- Carries the free-running pulley at the return end of a toothed-belt axis.
- Measured from the belt's centre line: the pulley's hub reaches 30 mm each way and has a 20 mm bore. A 6004 bearing (20 × 42 × 12) follows directly on each side, from 30 to 42 mm.
- The hub's ends touch the bearings' inner rings. Pocket floors stop the outer rings.
- Nothing may stand out beyond the bearings.
- Worst belt pull: 1,400 N in each strand, so 2,800 N on the shaft. Speed is up to 600 rpm, in both directions.
- The pulley passes no torque to the shaft.
- Paint dust in the air.
- 90 a year, at three in each machine.

The hub already spaces the bearings, so the shaft needs no shoulders or ring grooves. No torque passes, so it needs no keyseat either. What remains is a plain pin, 84 mm long, flush with both bearings.

Taking the whole 2,800 N at the middle of a 72 mm span gives 50 N m. On a 20 mm diameter that is 64 MPa, comfortable for C45 even as it reverses with every turn.

The diameter is 20.01 mm, a light press in the inner rings, so they cannot creep. One size from end to end lets it be ground in a single pass after turning. The 0.4 mm chamfers lead the bearings on. Blackening protects it without building up on the seats.

The part in build123d (millimetres):

```python
"""Idler shaft."""

import math
from build123d import *

BEARINGS = {6004: (20, 27, 42, 12), 6005: (25, 32, 47, 12), 6205: (25, 33.6, 52, 15)}  # bore, inner ring, outside, width
SEAT = 0.01
AXLE_D = BEARINGS[6004][0]
MODULE_WIDTH = 60


def outline(points, plane=Plane.XY, radius=0.0):
    with BuildSketch(plane) as sketch:
        with BuildLine():
            Polyline(*points, close=True)
        make_face()
        if radius:
            fillet(sketch.vertices(), radius)
    return sketch.sketch


def turned(profile):
    """A body of revolution about z from its half section, (radius, z)."""
    revolve(outline(profile, Plane.XZ), Axis.Z)


def shaft_profile(*steps):
    """Half section of a shaft from (diameter, from, to), with a lead-in at each outside corner."""
    points = [(0, steps[0][1])]
    for before, (d, z0, z1), after in zip([(0,), *steps], steps, [*steps[1:], (0,)]):
        a, b = (0.4 if d - other[0] > 1.4 else max(0, d - other[0]) / 2 for other in (before, after))
        points += [(round(d / 2 - a, 4), z0), (d / 2, z0 + a), (d / 2, z1 - b), (round(d / 2 - b, 4), z1)]
    points.append((0, steps[-1][2]))
    return [p for p, before in zip(points, [(1, 0), *points]) if math.dist(p, before) > 0.01]


AXLE_HALF = MODULE_WIDTH / 2 + BEARINGS[6004][3]
IDLER_SHAFT = shaft_profile((AXLE_D + SEAT, -AXLE_HALF, AXLE_HALF))

with BuildPart() as p:
    turned(IDLER_SHAFT)

result = p.part
```
